- Lines a kettle's filling mouth: the bright, smooth ring in which the lid seals, covering the painted shell's cut edge.
- Datum: table and kettle axis.
- Shell: 0.6 mm steel; top face 207 mm up, 92 mm across, with a 3 mm edge radius and an 80.8 mm hole.
- Lid: its silicone seal, 80.6 mm across when free, needs a 79 mm bore. Its flange stops 208.5 mm up.
- Load: pulling the lid off may lift the ring with about 50 N when dry.
- Steam, hot water and daily wiping; fitted after painting, so no heat may be used.
- Annual need: 200,000, one per kettle.

With the paint already on, the ring can't be welded, and glue in steam is a poor bet. I let it hold itself by being rolled round the shell's edge.

It is stainless 304 of 0.5 mm, ductile enough to roll and able to take a polish. It is blanked, drawn, trimmed and pierced with a straight inner tube. Outside, a 91.2 mm skirt comes down on the shell's rounded shoulder and hides the edge of the paint. Inside, the tube is 80 mm across, so it drops through the 80.8 mm hole. Its end is then rolled outward to 83.8 mm and catches 1.5 mm of sheet all round, against the pull of the lid. The top corners have 1.5 mm radii, which lead the seal into the 79 mm bore.

The model, in FreeCAD:

```python
"""Mouth rim. A ring on the shell's shoulder, rolled through the mouth and under its edge."""

import FreeCAD as App
import Part
from FreeCAD import Vector

SHELL_T = 0.6
TOP_Z = 207
MOUTH_R = 40.4
RIM_T, RIM_Z, RIM_R, CURL = 0.5, 208.5, 39.5, 0.9
OUTER_R, ROLL = 45.6, 1.5

shoulder_z = TOP_Z - SHELL_T
inner_roll = ROLL - RIM_T
inner_curl = CURL - RIM_T


def point(r, z):
    return Vector(0, r, z)


def line(start, end):
    return Part.LineSegment(start, end).toShape()


def arc(start, end, centre):
    """Arc of less than half a turn about centre."""
    middle = (start + end) * 0.5 - centre
    middle.normalize()
    radius = (start - centre).Length
    return Part.Arc(start, centre + middle * radius, end).toShape()


outer_centre = point(OUTER_R - ROLL, RIM_Z - ROLL)
mouth_centre = point(RIM_R + ROLL, RIM_Z - ROLL)
curl_centre = point(RIM_R + CURL, shoulder_z - RIM_T + CURL)

# outer skin: up from the shoulder, through the mouth and under its edge
p1 = point(OUTER_R, shoulder_z)
p2 = point(OUTER_R, RIM_Z - ROLL)
p3 = point(OUTER_R - ROLL, RIM_Z)
p4 = point(RIM_R + ROLL, RIM_Z)
p5 = point(RIM_R, RIM_Z - ROLL)
p6 = point(RIM_R, shoulder_z - RIM_T + CURL)
p7 = point(RIM_R + CURL, shoulder_z - RIM_T)
p8 = point(MOUTH_R + 1.5, shoulder_z - RIM_T)
# inner skin, back to the shoulder
p9 = point(MOUTH_R + 1.5, shoulder_z)
p10 = point(RIM_R + CURL, shoulder_z)
p11 = point(RIM_R + CURL - inner_curl, shoulder_z + inner_curl)
p12 = point(RIM_R + RIM_T, RIM_Z - ROLL)
p13 = point(RIM_R + RIM_T + inner_roll, RIM_Z - RIM_T)
p14 = point(OUTER_R - ROLL, RIM_Z - RIM_T)
p15 = point(OUTER_R - RIM_T, RIM_Z - ROLL)
p16 = point(OUTER_R - RIM_T, shoulder_z)

profile = Part.Wire([
    line(p1, p2),
    arc(p2, p3, outer_centre),
    line(p3, p4),
    arc(p4, p5, mouth_centre),
    line(p5, p6),
    arc(p6, p7, curl_centre),
    line(p7, p8),
    line(p8, p9),
    line(p9, p10),
    arc(p10, p11, curl_centre),
    line(p11, p12),
    arc(p12, p13, mouth_centre),
    line(p13, p14),
    arc(p14, p15, outer_centre),
    line(p15, p16),
    line(p16, p1),
])

body = Part.Face(profile).revolve(Vector(0, 0, 0), Vector(0, 0, 1), 360)

result = body
Part.show(result)
```
